A soft lithium battery pack, 138 x 25 x 46 mm and 0.34 kg, stands on edge on a rover's 4 mm plastic deck, and this part keeps it there. The pack rests on a foam pad 80 x 24 x 2, a strap 20 mm wide goes over the middle of the pack and under the deck, and M4 screws can pass the deck 30 mm to either side of the pack's centre. Kerbs jolt it with about 25 N in any direction, the air reaches 40 °C, users change the pack by hand several times a day, and nothing hard may press into its cells; the yearly need is three.

The strap holds the pack down, so the holder only has to stop it from sliding or tipping. It is an open box, printed in PETG on its floor, with walls of 2.4 mm.

The pack has 0.8 mm of play all round and drops in past a small chamfer. The box is 49 mm high, and the pack stands 3 mm above its rim.

That is too little to grip, so both long sides have a scallop in the middle, 38 wide and 22 deep. Finger and thumb reach the pack there and lift it straight out, and the strap lies across the same gap.

Two M4 screws, 60 apart, fix the 4 mm floor to the deck. Their heads are countersunk and covered by the foam, so no steel touches the cells.

The part in FreeCAD (millimetres):

```python
"""Drive pack holder."""

import FreeCAD as App
import Part
from FreeCAD import Vector

CLEAR = {3: 3.4, 4: 4.5, 5: 5.5, 8: 9}
SINK_D = 9.2
DRIVE_PACK = (138, 25, 46)
HOLDER_WALL, HOLDER_FLOOR, HOLDER_PLAY, HOLDER_LOW, HOLDER_PITCH = 2.4, 4, 0.8, 3, 60
SCALLOP_W, SCALLOP_H = 38, 22  # finger and thumb lift the pack straight out, by its middle
PAD = (80, 24, 2)  # foam between a pack and the holder's screws
PACK_UP = HOLDER_FLOOR + PAD[2]


def holder_width(pack):
    return pack[1] + 2 * (HOLDER_PLAY + HOLDER_WALL)


def rounded_box(x, y, z, corner, radius, axis):
    """A box with its four edges along axis rounded."""
    box = Part.makeBox(x, y, z, corner)
    edges = [e for e in box.Edges if abs(e.tangentAt(e.FirstParameter).dot(axis)) > 0.99]
    return box.makeFillet(radius, edges)


pack = DRIVE_PACK

length, width, height = pack[0] + 2 * HOLDER_PLAY, pack[1] + 2 * HOLDER_PLAY, PACK_UP + pack[2] - HOLDER_LOW
outer_length, outer_width = length + 2 * HOLDER_WALL, holder_width(pack)

holder = rounded_box(outer_length, outer_width, height,
                     Vector(-outer_length / 2, -outer_width / 2, 0), 3, Vector(0, 0, 1))
pocket = rounded_box(length, width, height,
                     Vector(-length / 2, -width / 2, HOLDER_FLOOR), 1, Vector(0, 0, 1))
holder = holder.cut(pocket)

# inner rim of the top face
rim = [
    e for e in holder.Edges
    if abs(e.CenterOfMass.z - height) < 0.01
    and abs(e.CenterOfMass.x) < length / 2 + 0.01
    and abs(e.CenterOfMass.y) < width / 2 + 0.01
]
holder = holder.makeChamfer(0.8, rim)

scallop = rounded_box(SCALLOP_W, 2 * width, 2 * SCALLOP_H,
                      Vector(-SCALLOP_W / 2, -width, height - SCALLOP_H), 8, Vector(0, 1, 0))
holder = holder.cut(scallop)

hole_r, sink_r = CLEAR[4] / 2, SINK_D / 2
sink_depth = sink_r - hole_r  # 90 degree countersink
for x in (-HOLDER_PITCH / 2, HOLDER_PITCH / 2):
    hole = Part.makeCylinder(hole_r, HOLDER_FLOOR, Vector(x, 0, 0))
    sink = Part.makeCone(hole_r, sink_r, sink_depth, Vector(x, 0, HOLDER_FLOOR - sink_depth))
    holder = holder.cut(hole).cut(sink)

result = holder.removeSplitter()
Part.show(result)
```
